The winding arbor of a toy motor ends in a square for the key, and a square cannot run in a round bearing hole. This piece solves that and keeps a ratchet disc in place. Distances run along the arbor in mm, from the disc's outer face.

- Arbor: 2.8 square, passing right through and on to the key.
- Disc: it must stay against the gear behind it. Its sprung tongues begin at a radius of 5.6 and need to lift freely.
- Cover plate: from 7.05 to 7.65, with a round hole of 5.3. It is lowered on afterwards and stops the arbor's outward movement.
- A gear turns alongside, 4.97 from the arbor's axis.
- A leg swings past at 11.45.
- Side load about 6 N in normal use, 20 N when the key is forced; 24 rpm, oiled once.
- Needed: 20,000 a year.

A round outside and a square inside come straight out of a mould, and acetal runs well in a steel hole. At 20 N the journal sees 20/(5.2 × 0.6) = 6.4 MPa, at a very low speed.

The square bore is 2.78 mm, so it presses onto the arbor with 0.02 mm of interference and turns with it.

The body is 6 mm in diameter and 6.95 mm long. It bears on the middle of the disc, well inside the tongues, and leaves almost 2 mm to the neighbouring gear. Its shoulder ends 0.1 mm short of the cover, which backs it.

From there a 5.2 mm journal runs through the cover's 5.3 mm hole to a total length of 9.5 mm, about 2 mm short of the leg. Over the square's corners the journal still has 0.6 mm of wall. A 0.4 mm chamfer on its end leads it into the cover.

The part in FreeCAD (millimetres):

```python
"""Arbor bush. Rides on the square, backed by the cover: it holds the ratchet disc to the main wheel and is the arbor's journal."""

import FreeCAD as App
import Part
from FreeCAD import Vector

main_t = 0.8
frame_t = 0.6
frame_x = 9.5
main_x = 0.8
square = 2.8
bush_d, bush_journal_d, bush_l = 6, 5.2, 9.5
disc_t = 0.2
grip = 0.02
inner_x = frame_x - frame_t
disc_x = main_x + main_t + 0.05

shoulder = inner_x - 0.1 - disc_x - disc_t
bush = Part.makeCylinder(bush_d / 2, shoulder)
bush = bush.fuse(Part.makeCylinder(bush_journal_d / 2, bush_l)).removeSplitter()
top_edges = [e for e in bush.Edges if abs(e.CenterOfMass.z - bush_l) < 1e-4]
bush = bush.makeChamfer(0.4, top_edges)
side = square - grip
bush = bush.cut(Part.makeBox(side, side, 4 * shoulder, Vector(-side / 2, -side / 2, -2 * shoulder)))

result = bush
Part.show(result)
```
